The output gear of a strain wave joint, which also runs as the inner race of its bearing. Heights are from its underside.

- Elastic gear inside: 100 teeth, module 0.4, 20°, shift 2.25, tips 42.4 mm, lifted 0.4 mm at two opposite places; teeth from 7.2 to 12.2. Bent, it leans in toward its lower end.
- 40 crossed rollers, 3 × 2.9 mm, on 52.6 mm at height 3.05.
- Fixed ring outside: bore 53.2 mm, opening to 55 from 6.2.
- Lip seal for a 54 mm shaft, from 7.0 to 9.5.
- Output plate: seat at 13.7, spigot 45.07 × 0.8 with a 43 mm nose to 1.1 deep, and a 0.8 mm sealing cord.
- From the top, on 49 mm: M2 at 0°, 90° and so on; four 2.5 mm dowels from 45°, 2.5 deep; M2.5 screws 15° each side of them, 6.5 deep.

Torque 30 N m, tilt 11 N m, in grease. 1,500 a year.

One piece serves as gear, race and bolting flange, because there is no radial room for three. 42CrMo4 suits all of them: tough at teeth and threads, and hardenable at the race alone.

It has 102 teeth, two more than its partner, to match a lift of one module. Tips at 42.08 mm give 0.56 mm of engagement and clear the partner by 0.24 at the short axis. At 30 N m, ten working teeth carry about 142 N each. Below the teeth the bore opens to 44.6 mm, so a broach passes through. The tips are relieved by 0.11 mm over their lower 1.5 mm, where the leaning partner would dig in.

The race sits below the threads. The drilled M2.5 holes end 1 mm from its flank, and 1.8 mm of wall remains behind its relief groove. The thinnest wall is just above the race, where the last 0.65 mm of the drill's full diameter, below the thread, leaves 0.48 mm to the 52 mm neck; the threads themselves end higher, behind the 54 mm land.

Above the race the outside steps up to 54 mm, a ground land for the seal. At the top, a 45.1 mm recess, 1.4 deep, centres the plate and holds its cord.

CAD program (CadQuery, mm):

```python
"""Ring gear."""

import math
import cadquery as cq

LENGTH = 71.68
MOUNT_DEPTH = 9
OUTPUT_D = 54
PILOT_H, PLATE_T, RING_H, BRIM_T = 1.5, 3.5, 11, 3
Z_GEAR_TOP = LENGTH - PILOT_H - PLATE_T
Z_MOUNT = LENGTH - MOUNT_DEPTH
Z_RING = Z_MOUNT - RING_H
EDGE = 0.2
LEAD = 0.3
PITCH = {2: 0.4, 2.5: 0.45, 3: 0.5}
DRILL_ON = 3  # pitches drilled past a blind thread
POINT = 140  # drill point
CORD_GROOVE_DEPTH = 0.6


def ring_of(pcd, count, start=0):
    """Centres of evenly spaced holes."""
    return [polar(pcd / 2, start + 360 * k / count) for k in range(count)]


def polar(r, angle):
    """The point r out along angle."""
    return r * math.cos(math.radians(angle)), r * math.sin(math.radians(angle))


OUTPUT_PCD, OUTPUT_THREAD, OUTPUT_THREAD_DEPTH, DOWEL_D, DOWEL_DEPTH, DOWEL_ANGLE, BOLT_OFFSET = 49, 2.5, 10, 2.51, 6, 45, 15
DOWEL_HOLES = ring_of(OUTPUT_PCD, 4, DOWEL_ANGLE)
OUTPUT_HOLES = ring_of(OUTPUT_PCD, 4, DOWEL_ANGLE - BOLT_OFFSET) + ring_of(OUTPUT_PCD, 4, DOWEL_ANGLE + BOLT_OFFSET)
PLATE_SCREWS = ring_of(OUTPUT_PCD, 4)
PLATE_THREAD_DEPTH = 5.6
MODULE, FLEX_TEETH, RING_TEETH, PRESSURE_ANGLE = 0.4, 100, 102, 20
SHIFT, RING_SHIFT = 2.25, 2.27  # the partner's stock hob is shifted to give the size of module 0.42, and this ring's broach matches it
WAVE = MODULE * (RING_TEETH - FLEX_TEETH) / 2  # the cam's lift; five to eight teeth a lobe then lie flank on flank, without backlash
MESH_DEPTH, ROOT_ROOM = 1.4 * MODULE, 0.25 * MODULE
FLEX_TIP_D = MODULE * (FLEX_TEETH + 2 * SHIFT + 1.5)
RING_TIP_D, RING_ROOT_D = FLEX_TIP_D + 2 * (WAVE - MESH_DEPTH), FLEX_TIP_D + 2 * (WAVE + ROOT_ROOM)
FLEX_L = 16.5
TOOTH_W = 5
TIP_RELIEF = 0.11
TIP_RELIEF_L = 1.5
RACE_D, RACE_Z, RACE_GAP, RACE_PLAY = 52.6, 4.35, 0.6, 0.01  # height from the outer ring's underside
ROLLER_D = 3
RACE_HALF = (ROLLER_D + RACE_PLAY) / math.sqrt(2)  # half the diagonal of the square raceway
OIL_GROOVE_W, OIL_GROOVE_SPAN = 1, 4.4  # grease and grinding relief at the roots of the vees
GEAR_LIFT = 1.3
GEAR_STEP = 6.5
GEAR_RELIEF_D = 44.6
GEAR_H = Z_GEAR_TOP - Z_RING - GEAR_LIFT
GEAR_TEETH_END = FLEX_L - TOOTH_W - BRIM_T - GEAR_LIFT
SPIGOT_D = 45.1
SPIGOT_L = 0.8
PLATE_SEAT = SPIGOT_L + CORD_GROOVE_DEPTH


def vee(side, z):
    """One ring's half of the raceway; side is 1 for the outer ring, -1 for the inner."""
    land, neck = RACE_HALF - RACE_GAP / 2, OIL_GROOVE_W / 2
    steps = [(RACE_GAP, land), (2 * (RACE_HALF - neck), neck), (OIL_GROOVE_SPAN, neck)]
    return [(RACE_D + side * d, z + h) for d, h in steps] + [(RACE_D + side * d, z - h) for d, h in reversed(steps)]


GEAR_RACE = vee(-1, RACE_Z - GEAR_LIFT)
GEAR_OUT = [(OUTPUT_D, GEAR_H, LEAD), (OUTPUT_D, GEAR_STEP, EDGE), (RACE_D - RACE_GAP, GEAR_STEP), *GEAR_RACE, (RACE_D - RACE_GAP, 0, LEAD)]
GEAR_IN = [(SPIGOT_D, GEAR_H, EDGE), (SPIGOT_D, GEAR_H - PLATE_SEAT), (RING_TIP_D, GEAR_H - PLATE_SEAT), (RING_TIP_D, GEAR_TEETH_END + TIP_RELIEF_L),
           (RING_TIP_D + 2 * TIP_RELIEF, GEAR_TEETH_END), (GEAR_RELIEF_D, GEAR_TEETH_END - 0.7), (GEAR_RELIEF_D, 0, LEAD)]


def half_section(outside, inside):
    """The section of a turned piece on one side of its axis, with its chamfers."""
    corners = [*outside, *reversed(inside)]
    points = []
    for k, (d, z, *size) in enumerate(corners):
        corner = cq.Vector(d / 2, z)
        if not size:
            points.append(corner)
            continue
        for near_d, near_z, *_ in (corners[k - 1], corners[(k + 1) % len(corners)]):
            along = (cq.Vector(near_d / 2, near_z) - corner).normalized()
            points.append(corner + along * size[0])
    return cq.Workplane("XZ").polyline(points).close()


def blind_hole(d, depth):
    """A blind hole down from z = 0, with the drill's point."""
    tip = depth + d / 2 / math.tan(math.radians(POINT / 2))
    return (
        cq.Workplane("XZ")
        .polyline([(0, 0), (d / 2, 0), (d / 2, -depth), (0, -tip)])
        .close()
        .revolve(360, (0, 0, 0), (0, 1, 0))
    )


def tapped_hole(d, depth):
    """A blind thread down from z = 0, with the tap drill's hole under it."""
    thread = cq.Workplane("XY").circle(d / 2).extrude(-depth)
    return blind_hole(d - PITCH[d], depth + DRILL_ON * PITCH[d]).union(thread)


def down(hole, points, z):
    """Copies of a hole that go down from height z."""
    return cq.Workplane("XY", origin=(0, 0, z)).pushPoints(points).eachpoint(lambda loc: hole.val().moved(loc))


def flank_angle(teeth, shift, d):
    """From the middle of a flexspline's tooth, or of a ring gear's gap, to its involute flank at diameter d."""
    involute, angle = lambda a: math.tan(a) - a, math.radians(PRESSURE_ANGLE)
    at_d = math.acos(MODULE * teeth * math.cos(angle) / d)
    return math.degrees((math.pi / 2 + 2 * shift * math.tan(angle)) / teeth + involute(angle) - involute(at_d))


def gap_outline(flank):
    """One gap between teeth, on +x, from three (diameter, angle) points of its flank."""
    left, right = [[polar(d / 2, side * angle) for d, angle in flank] for side in (1, -1)]
    return (
        cq.Workplane("XY")
        .moveTo(*left[0])
        .threePointArc(left[1], left[2])
        .lineTo(*right[2])
        .threePointArc(right[1], right[0])
        .close()
    )


RING_FLANK = [(d, flank_angle(RING_TEETH, RING_SHIFT, d)) for d in (RING_TIP_D - 0.1, (RING_TIP_D + RING_ROOT_D) / 2, RING_ROOT_D)]

gap = gap_outline(RING_FLANK).extrude(GEAR_H)
gaps = cq.Workplane("XY").polarArray(0, 0, 360, RING_TEETH).eachpoint(lambda loc: gap.val().moved(loc))

result = (
    half_section(GEAR_OUT, GEAR_IN)
    .revolve(360, (0, 0, 0), (0, 1, 0))
    .cut(gaps)
    .cut(down(tapped_hole(OUTPUT_THREAD, OUTPUT_THREAD_DEPTH - PLATE_T), OUTPUT_HOLES, GEAR_H))
    .cut(down(tapped_hole(2, PLATE_THREAD_DEPTH), PLATE_SCREWS, GEAR_H))
    .cut(down(blind_hole(DOWEL_D, DOWEL_DEPTH - PLATE_T + 0.6), DOWEL_HOLES, GEAR_H))
)
```
